Sensors on a spraying drone are fixed to a round cross tube. Identical pieces, used in facing pairs, must grip the tube and offer the sensor a flat seat.

- Tube: 15.9 mm diameter, thin-walled aluminium, not to be drilled.
- Sensor seat: flat, 11 mm from the tube's axis.
- The sensor's M3 threads lie 12.5 mm to each side of the tube's axis, one pair at each clamping place.
- Neighbouring places are at least 32 mm apart along the tube.
- The heaviest sensor, 0.32 kg with its centre 46 mm from the tube's axis, sits on two places and must not turn at 3 g.
- Fertiliser mist.
- 36,000 pieces a year.

At 36,000 a year the cheapest piece is a slice. The whole profile, with its half-round seat, flat back and rounded corners, is extruded in 6063-T6. Each clamp is then a 24 mm saw cut with two 3.4 mm holes, tumbled and anodised. That length leaves 8 mm between the closest neighbours.

The profile is 34 mm wide, with its flat 11 mm from the tube's axis. This leaves 3 mm of metal over the tube and nearly 3 mm between tube and screw hole. The inner face stops 0.3 mm short of the tube's middle, so a pair has a 0.6 mm gap and the screws' force goes into the tube.

One long screw on each side passes both pieces into the sensor, so gripping and mounting are one operation. The turning moment to hold is small: 0.32 × 9.81 × 3 × 0.046 = 0.43 N·m over two pairs.

The model, in FreeCAD:

```python
"""Tube clamp."""

import FreeCAD as App
import Part
from FreeCAD import Vector

BRACE_D = 15.875
CLAMP_L = 24
CLAMP_H = 11
CLAMP_SCREW = 12.5
Y = Vector(0, 1, 0)
SIDES = (-1, 1)
CLEAR = {3: 3.4, 4: 4.5, 5: 5.5, 6: 6.6}


def corner_edges(shape, y):
    """The two lengthwise edges of the block at height y."""
    return [
        e for e in shape.Edges
        if abs(abs(e.CenterOfMass.x) - 17) < 1e-4
        and abs(e.CenterOfMass.y - y) < 1e-4
        and abs(e.CenterOfMass.z) < 1e-4
    ]


def clamp_holes():
    return [
        Part.makeCylinder(CLEAR[3] / 2, CLAMP_H + 2, Vector(s * CLAMP_SCREW, CLAMP_H + 1, 0), -Y)
        for s in SIDES
    ]


clamp = Part.makeBox(34, CLAMP_H - 0.3, CLAMP_L, Vector(-17, 0.3, -CLAMP_L / 2))
clamp = clamp.makeFillet(0.5, corner_edges(clamp, 0.3))
clamp = clamp.makeFillet(1.5, corner_edges(clamp, CLAMP_H))

bore = Part.makeCylinder(BRACE_D / 2, CLAMP_L + 2, Vector(0, 0, -CLAMP_L / 2 - 1))
clamp = clamp.cut([bore] + clamp_holes())

result = clamp
Part.show(result)
```
